Coolant mist must not get under the plastic cover on a robot's elbow. The cover meets the aluminium housing on a plane that slopes by 20° across a round barrel, 152 mm outside and 136 mm inside. The cover's screws are radial and pull it no tighter than a gap of 1.4 mm; three lugs reach down inside the opening, out to a radius of 67.7 mm. The seal should stay in place when the cover is taken off for service. We need 60 a year.

Radial screws press only lightly on the joint, so the seal has to be soft. I take closed-cell foam, 2 mm thick. The 1.4 mm gap squeezes it by 30%, enough to close over small flaws in the faces.

A round barrel cut at 20° has an oval rim, longer by 1/cos 20° = 1.064. The gasket is therefore an oval ring, 160.7 x 151 mm outside and 145.8 x 137 mm inside. On the 8 mm rim it is 7 mm wide and stays 0.5 mm back from each edge, so it neither shows outside nor touches the lugs.

No screw passes through it, so it needs no holes. It is laser-cut from self-adhesive sheet, which needs no tool for 60 a year, and the adhesive keeps it in place at service.

CAD program (CadQuery, mm):

```python
"""Gasket 32."""

import math
import cadquery as cq

LIP = 2
GASKET_T = 2
r, wall, slant = 76, 6, 20


def opening(r, wall):
    """Radius of the hole under a cap."""
    return r - wall - LIP


stretch = 1 / math.cos(math.radians(slant))
outer = r - 0.5
inner = opening(r, wall) + 0.5

seal = (
    cq.Workplane("XY")
    .ellipse(outer * stretch, outer)
    .ellipse(inner * stretch, inner)
    .extrude(GASKET_T)
)

result = seal
```
